Make the piston for a double-acting gripper cylinder with a hard-anodised 25 mm bore. Depths are measured down from the flange of the magnet holder, which seats on the piston's top.

- The holder's 10.02 mm spigot reaches down 1.5 mm and presses into the piston.
- The rod's 6.96 mm end reaches down 3.5 mm. A 7 x 1 mm O-ring seals it.
- An M4 x 10 socket screw (head 7 x 4 mm) enters from below and clamps the rod with about 2,250 N. Its head must not touch the end cap.
- A ring magnet, 24 x 15 x 3.5 mm, sits under the flange and must not be clamped.
- The bought piston seal is 25 x 19 x 2.25 mm.
- A 14 mm boss on the end cap stops the underside, with 289 N behind it.
- Air pushes with up to 344 N at 7 bar.
- Total depth at most 12 mm; 1,500 a year.

Brass turns quickly and runs kindly against a hard-anodised bore if the piston leans. The outside is 24.9 mm, 0.1 mm under the bore.

From the top, a 14.8 mm neck, 3.7 mm high, carries the magnet with 0.2 mm to spare across and along. Below it the seal groove is 2.5 mm wide with a 19 mm root, between lands of 1.4 and 2.4 mm.

Inside, the 10 mm socket leads to an 8.5 mm space for the O-ring, which squeezes the 1 mm cord to about 0.77 mm. The rod's end then has 0.3 mm of room, so the rod seats on its shoulder.

From below, a counterbore 8 mm wide and 4.2 mm deep sinks the screw head by 0.2 mm. The web between the two recesses is 2 mm thick. Shear at the head's rim is 2,250 / (π x 7.1 x 2) = 50 MPa. The whole piston is 10 mm deep.

The model, in FreeCAD:

```python
"""Piston 25: its underside on z = 0, its top, from which the brief measures down, at z = 10."""

import FreeCAD as App
import Part
from FreeCAD import Vector

LEAD_IN = 0.3  # chamfer at bores, spigots and outside edges
PISTON_PLAY = 0.1
MAGNET_PLAY = 0.2  # across and along: the holder never clamps the brittle ring
PISTON_GLAND = 3
PISTON_GROOVE = 2.5
ROD_GLAND = 0.75
ROD_CELL = 1.4
ROD_CLEAR = 0.2  # the wall that backs the U-cup clears the rod, and so does the piston
HOLDER_SPIGOT_LEN = 1.5
HOLDER_END_GAP = 0.1
SPIGOT_END_GAP = 0.3  # the rod bears on its shoulder, not on its end


class Size:
    """The sizes of one gripper. Pairs read (16 mm bore, 25 mm bore)."""

    def __init__(s, bore):
        def pair(small, large):
            return small if bore == 16 else large

        s.bore = bore
        # Rod and piston
        s.spigot_d, s.spigot_len = pair((4, 4.5), (7, 5))
        s.screw_hole = pair(2.9, 4.5)  # ISO 4762
        s.head_bore, s.head_depth = pair((5, 2.7), (8, 4.2))
        s.piston_land, s.top_land = pair((1.6, 1), (2.4, 1.4))  # under and over the seal
        s.magnet_id, s.magnet_t = pair((9, 2.5), (15, 3.5))
        s.holder_t, s.holder_spigot = pair((1.2, 6.5), (1.5, 10))

        # Worked out
        s.crown = s.piston_land + PISTON_GROOVE + s.top_land
        s.piston_h = s.crown + s.magnet_t + MAGNET_PLAY
        s.cell_top = s.piston_h - HOLDER_SPIGOT_LEN - HOLDER_END_GAP
        s.socket_depth = s.spigot_len - s.holder_t + SPIGOT_END_GAP


LARGE = Size(25)


def half_section(points):
    """A closed half section (radius, height) to revolve about Z."""
    corners = [Vector(r, 0, z) for r, z in points]
    return Part.Face(Part.makePolygon(corners + corners[:1]))


def piston_outside(s):
    r, spigot = (s.bore - PISTON_PLAY) / 2, (s.magnet_id - MAGNET_PLAY) / 2
    return [(spigot - LEAD_IN, s.piston_h), (spigot, s.piston_h - LEAD_IN), (spigot, s.crown), (r - LEAD_IN, s.crown),
            (r, s.crown - LEAD_IN), (r, LEAD_IN), (r - LEAD_IN, 0)]


def piston_socket(s):
    """The seat of the holder's spigot, under it the O-ring's cell, and under that room for the rod's end."""
    seat, cell, room = s.holder_spigot / 2, s.spigot_d / 2 + ROD_GLAND, (s.spigot_d + ROD_CLEAR) / 2
    cell_z, floor = s.cell_top - ROD_CELL, s.piston_h - s.socket_depth
    return [(seat + LEAD_IN, s.piston_h), (seat, s.piston_h - LEAD_IN), (seat, s.cell_top), (cell + LEAD_IN, s.cell_top),
            (cell, s.cell_top - LEAD_IN), (cell, cell_z), (room, cell_z), (room, floor), (s.screw_hole / 2, floor)]


s = LARGE

head = s.head_bore / 2
head_room = [(head + LEAD_IN, 0), (head, LEAD_IN), (head, s.head_depth), (s.screw_hole / 2, s.head_depth)]
section = half_section([*piston_outside(s), *head_room, *piston_socket(s)[::-1]])
disc = section.revolve(Vector(0, 0, 0), Vector(0, 0, 1), 360)

# seal groove
groove_base = Vector(0, 0, s.piston_land)
groove = Part.makeCylinder(s.bore / 2, PISTON_GROOVE, groove_base).cut(
    Part.makeCylinder(s.bore / 2 - PISTON_GLAND, PISTON_GROOVE, groove_base))
disc = disc.cut(groove)

result = disc
Part.show(result)
```
